Design the hook that pulls up the piston of a disposable tip in a dispenser pipette. Two face each other in a moving carriage. They snap under the piston's collar when a tip is pushed in and must release it by themselves at ejection.

Distances are from the tip's axis, heights from the lever's pivot, in mm.

- Piston: collar 6 across on a 4 neck, entering from below; collar underside at -7.8 when latched.
- Carriage: pivot pin 1.5 thick, at 2.6. Stop pin 1.5 thick, at 6.8, height -1.75. Slot 3.5 wide, from -10.3 to +3.2.
- Closing spring: 3 across, at 8, lower end at +1.2, pressing with 2.1 N.
- Ejection: a fixed hub at 10.4 rises, relative to the carriage, from -2.5 to +0.7.
- Room: 8.3 from the axis at the hook, 11.5 at the pivot. Between the levers a pawl stands on the collar and takes up 0.9 either side of the axis.

Filling takes 30 N, shared by two; size each for 20 N. Splashes, ethanol, 15 to 40 °C. We need 16,000 a year.

Load must not open the hook, yet a small movement at ejection must. The hook therefore reaches 0.9 mm under the collar, almost directly below the pivot. A 20 N pull acts 0.1 mm off the pivot and tries to open it with 2 N mm; the spring closes it with 2.1 x 5.4 = 11 N mm.

The bearing face lies 0.3 mm below the latched collar, so the hook can snap in. Its lower bevel starts 3.5 mm from the axis, outside the collar's 3 mm radius, and lets the entering piston spread the levers.

The tail carries the spring and rests on the stop pin. At ejection the hub lifts it by 1.7 mm at 7.8 mm from the pivot. That turns the lever 12 to 13° and clears the collar by 0.8 to 0.9 mm. The leg's back swings toward the stop pin meanwhile. At 5.6 mm from the axis it would meet the pin at 11.9°. By 12.8° the two would overlap by 0.04 mm, which only the 0.075 mm of play round the pivot pin could take up. The back therefore lies 5.4 mm from the axis, and clears the pin by 0.16 mm at 12.8°.

The leg is 2.1 by 3.2 mm. At 20 N it sees 20 / 6.7 + 20 x 1.85 / 2.35 = 19 MPa, which moulded acetal carries easily. Acetal also turns freely on the steel pin, in a 1.65 mm hole. The lever is symmetrical about its middle plane, so one tool serves both sides.

The model, in build123d:

```python
"""Piston lever. About its pivot, which stands over the hook's bearing face. Its tail lands on the fixed hub at ejection."""

from build123d import *

FLANGE_T = 4.5
COLLAR_D = 6
COLLAR_T = 3
NECK_D = 4
HEAD_HIGH = 13
HOOK_Z = 5.5
CATCH_PLAY = 0.3  # the bearing face lies this far under the latched collar
CATCH_Z = HOOK_Z + FLANGE_T + HEAD_HIGH - COLLAR_T - CATCH_PLAY
PIN_RUN = 1.65
PISTON_PIVOT = (2.6, 27.8)
PISTON_LEVER_W = 3.2
PISTON_HUB = 1.5
PISTON_TAIL = (8.3, -1, 1.2)
NOSE_Z = 17.5

x0, z0 = PISTON_PIVOT
leg, tip, back, hook, low = COLLAR_D / 2 + 0.3 - x0, NECK_D / 2 + 0.1 - x0, 5.4 - x0, CATCH_Z - z0, NOSE_Z + 0.1 - z0  # the back clears the stop pin at ejection
reach, under, over = PISTON_TAIL
with BuildPart() as lever:
    with BuildSketch(Plane.XZ) as outline:
        Polygon((leg, hook), (tip, hook), (tip, hook - 0.4), (leg + 0.2, low), (back - 0.8, low), (back, hook), (back, under), (reach, under), (reach, over - 0.8), (reach - 1.3, over), (leg, over), align=None)
        Circle(PISTON_HUB)
        for corner, radius in (((leg, hook), 0.3), ((leg, -PISTON_HUB), 0.8), ((back, under), 0.4)):
            fillet(outline.vertices().sort_by_distance((*corner, 0))[0], radius)
        Circle(PIN_RUN / 2, mode=Mode.SUBTRACT)
    extrude(amount=PISTON_LEVER_W / 2, both=True)

result = lever.part
```
